Each side rail of a rack console needs a guide on its outside for a telescoping steel strip that reaches back to the rear rack post. The strip is 29 mm high, 2.5 mm thick and 450 mm long; pushed home it lies from 16 to 466 mm ahead of the rail's rear end, centred on the rail's height. The rail's outer face is flat over 36.5 mm of height, and the rack post passes 5.5 mm outside it. Flush M4 screws with 6 mm heads sit on the centreline at 220, 320 and 508 mm from the same end and must stay within reach of a screwdriver. The post loads the strip with up to 60 N, up or down, as far as 222 mm behind the rail's rear end, where the strip's full height still reaches 201 mm ahead of that end. Two a console, 6,000 a year, indoors.

Only 5.5 mm is free between rail and post, and the strip takes 2.5 of it. A closed tube would put a second wall against the rail and use up the last millimetre of air. The sleeve is therefore an open channel of 1 mm DC01 steel, 4.5 mm deep, and the rail itself closes it. It is laser cut, folded, stitch welded along both lips and powder coated with the rail.

Inside it is 29.5 mm high, so the strip has 0.25 mm above and below. Outside it is 31.5 mm and sits within the rail's flat.

It runs from 20 to 503.5 mm. That covers the strip when pushed home, all but the 4 mm at its rear end where it bends out to the post, and stops 1.5 mm short of the rim of the screw head at 508. Two 9 mm holes let a driver and the 6 mm heads through at 220 and 320. A sleeve that ran on to that rim, at 505 mm, would leave the head and the driver no room at all: its coating, or a weld a little too far forward, would get in their way. Ending at 503.5 mm gives the same 1.5 mm as the holes and still reaches well past the strip's tip at 466.

The load is mild: 60 N x 242 mm over 180 mm of overlap presses the lip with about 81 N at the inner end of that overlap, and with 60 + 81 = 141 N at the sleeve's mouth.

The model, in FreeCAD:

```python
"""Sleeve."""

import FreeCAD as App
import Part
from FreeCAD import Vector

THIN = 1
SLEEVE_Y, SLEEVE_H, SLEEVE_W = (20, 503.5), 31.5, 4.5  # ends 1.5 short of the screw head at 508
RAIL_SCREWS = (220, 320, 508)

y0, y1 = SLEEVE_Y


def rounded_bar(width, height, radius):
    bar = Part.makeBox(width, y1 - y0, height, Vector(0, y0, -height / 2))
    # the two long edges on the +X side
    edges = [
        e
        for e in bar.Edges
        if all(abs(v.X - width) < 1e-6 for v in e.Vertexes)
        and abs(e.Vertexes[0].Y - e.Vertexes[1].Y) > 1e-6
    ]
    return bar.makeFillet(radius, edges)


inside = rounded_bar(SLEEVE_W - THIN, SLEEVE_H - 2 * THIN, THIN)

sleeve = rounded_bar(SLEEVE_W, SLEEVE_H, 2 * THIN).cut(inside)

# a driver and the heads of the rail's flush screws pass here
screws = [
    Part.makeCylinder(9 / 2, SLEEVE_W, Vector(0, y, 0), Vector(1, 0, 0))
    for y in RAIL_SCREWS[:2]
]

result = sleeve.cut(screws).removeSplitter()
Part.show(result)
```
